A cylinder drives a flat blade through tree stems. This part joins its rod to the blade.

Datum: the floor of a slot in the blade's rear edge, on the rod's axis.

- The blade is 12 mm thick. The slot is 45.2 mm wide and 38 mm deep.
- The rod is 45 mm in diameter. It ends in a shoulder, 42 mm behind the slot's floor, and an M30 x 2 stud 24 mm long, of which the 4 mm next to the shoulder are a relief groove.
- Push: up to 127 kN at 200 bar. Pull on the return: up to 95 kN if the blade jams.
- The joint travels 245 mm in a slot 48 mm wide in the plate beneath. The blade slides 0.5 mm above that plate.
- The rod must come out of the blade for repair.
- One per machine, 150 a year.

A plain round of 45 mm does the job: it continues the rod, fits the blade's slot and keeps 1.5 mm from each side of the 48 mm slot below. It is turned from S355, which welds well to the blade, and cut to 42 mm, the distance between slot floor and rod shoulder.

In the cut, the front face pushes on the floor of the slot. About 43 x 12 mm touch, so 127 kN gives some 246 MPa. The welds need not carry the push. On the return they do, along both sides of the slot on both faces, 4 x 38 mm in all. Plain fillets would have no room underneath: only 1.4 mm of blade lies bare on each side within the 48 mm slot, and a raised bead would strike the plate. As drawn, the sides of the blade's slot are square, so the blade's designer is asked to bevel them 5 mm deep at 45 degrees on both faces. This must be done before the block is welded in. The welds then fill these bevels, and the lower two must be ground flush with the blade. With 4 mm of throat, 608 mm² of weld carry 95 kN at 156 MPa.

The rod screws into the rear, so it can be taken out. The M30 x 2 stud is 24 mm long, 20 mm of it threaded, in a hole 33 mm deep. Round it, 884 mm² of steel carry 95 kN at 107 MPa, and 9 mm stay solid in front of the hole.

CAD program (build123d, mm):

```python
"""Push block."""

import math
from collections import namedtuple
from build123d import *

DOWN = (0, 0, -1)
PITCH = {6: 1, 8: 1.25, 10: 1.5, 12: 1.75, 14: 1.5, 16: 2, 20: 2.5, 30: 2}  # M14 and M30 are fine threads
G18, G14, G38, G12, UNF78 = 9.73, 13.16, 16.66, 20.96, 22.23  # ISO 228 pipe threads G1/8, G1/4, G3/8, G1/2; 7/8-14 UNF
PITCH |= {G18: 0.907, G14: 1.337, G38: 1.337, G12: 1.814, UNF78: 1.814}
TAP_DRILL = {6: 5, 8: 6.8, 10: 8.5, 12: 10.2, 14: 12.5, 16: 14, 20: 17.5, 30: 28, G18: 8.8, G14: 11.8, G38: 15.25, G12: 19, UNF78: 20.5}
DRILL_POINT = 0.3  # height of a 118 degree point, by diameter
Bore = namedtuple("Bore", "at along d depth end tap thread ream sink cone", defaults=("through", 0, 0, False, 0, 90))
Round = namedtuple("Round", "outside inside grooves recesses threads", defaults=((), (), (), ()))


def tapped(at, along, size, thread, blind=True):
    """A tapped hole; a blind one is drilled three pitches deeper than its thread."""
    return Bore(at, along, TAP_DRILL[size], thread + math.ceil(3 * PITCH[size]) * blind, "point" if blind else "through", size, thread)


def stepped(start, *steps, edge=1.0, hollow=False):
    """(diameter, z) corners of a stepped shaft or bore from (diameter, end) steps, with every standing edge chamfered."""
    way, corners = (1 if hollow else -1), []
    for k, (d, end) in enumerate(steps):
        stands = [d and (not 0 <= j < len(steps) or (steps[j][0] - d) * way > 2 * edge) for j in (k - 1, k + 1)]
        corners += [(d + 2 * way * edge, start), (d, start + edge)] if stands[0] else [(d, start)]
        corners += [(d, end - edge), (d + 2 * way * edge, end)] if stands[1] else [(d, end)]
        start = end
    return corners


def heading(a, b):
    return math.degrees(math.atan2(b[1] - a[1], b[0] - a[0]))


CUT_ROD_D = 45
PUSH_L = 42
CUT_SCREW = 30
CUT_SCREW_L = 24
PUSH_BLOCK = Round(stepped(0, (CUT_ROD_D, PUSH_L)))  # the sides of the blade's slot must be bevelled before welding, and the lower welds ground flush
PUSH_HOLES = [tapped((0, 0, PUSH_L), DOWN, CUT_SCREW, CUT_SCREW_L + 3)._replace(end="flat")]


def outline(corners, slots=()):
    """A flat shape through (x, y) or (x, y, radius) corners, less (from, to, width) slots and holes."""
    points = [Vector(*c[:2]) for c in corners]
    with BuildSketch() as flat:
        with BuildLine():
            ends = []
            for k, (corner, point) in enumerate(zip(corners, points)):
                radius = corner[2] if len(corner) > 2 else 0
                back, on = (points[k - 1] - point).normalized(), (points[(k + 1) % len(points)] - point).normalized()
                leg = radius / math.tan(math.acos(back.dot(on)) / 2) if radius else 0
                ends.append((point + back * leg, point + on * leg))
                if radius:
                    TangentArc(*ends[-1], tangent=-back)
            for before, after in zip(ends, ends[1:] + ends[:1]):
                Line(before[1], after[0])
        make_face()
        for a, b, width in slots:
            with Locations(((a[0] + b[0]) / 2, (a[1] + b[1]) / 2)):
                if a == b:
                    Circle(width / 2, mode=Mode.SUBTRACT)
                else:
                    SlotCenterToCenter(math.dist(a, b), width, rotation=heading(a, b), mode=Mode.SUBTRACT)
    return flat.sketch


def box(x0, x1, y0, y1, radius=0):
    return [(x0, y0, radius), (x1, y0, radius), (x1, y1, radius), (x0, y1, radius)]


def half_section(shape):
    """The section of a round piece on one side of its axis, with its grooves."""
    inside = shape.inside or [(0, shape.outside[0][1]), (0, shape.outside[-1][1])]
    with BuildSketch(Plane.XZ) as section:
        add(outline([(d / 2, z) for d, z in [*shape.outside, *reversed(inside)]]))
        for d, z0, z1 in shape.grooves:
            add(outline(box(d / 2, d, z0, z1)), mode=Mode.SUBTRACT)
        for d, z0, z1 in shape.recesses:
            add(outline(box(0, d / 2, z0, z1)), mode=Mode.SUBTRACT)
    return section.sketch


def side_view(corners):
    """A half section from (diameter, z) corners."""
    return Plane.XZ * outline([(d / 2, z) for d, z in corners])


def sink_depth(bore):
    return (bore.sink - bore.d) / 2 / math.tan(math.radians(bore.cone / 2))


def drill(holes):
    """Cuts the holes into the part that is being built."""
    for bore in holes:
        over = 2 * (bore.end == "through")
        wall_line = [(bore.sink, 0), (bore.d, sink_depth(bore))] if bore.sink else [(bore.tap or bore.d, 0)]
        if bore.tap and not over:
            wall_line += [(bore.tap, bore.thread), (bore.d, bore.thread)]
        wall_line += [(wall_line[-1][0], bore.depth + over * (not bore.tap)), (0, bore.depth + over * (not bore.tap) + DRILL_POINT * bore.d * (bore.end == "point"))]
        place = Plane(bore.at, z_dir=bore.along)
        revolve(place * side_view([(0, 0), *wall_line]), Axis(bore.at, bore.along), mode=Mode.SUBTRACT)


shape = PUSH_BLOCK
holes = PUSH_HOLES

with BuildPart() as piece:
    revolve(half_section(shape), Axis.Z)
    drill(holes)

result = piece.part
```
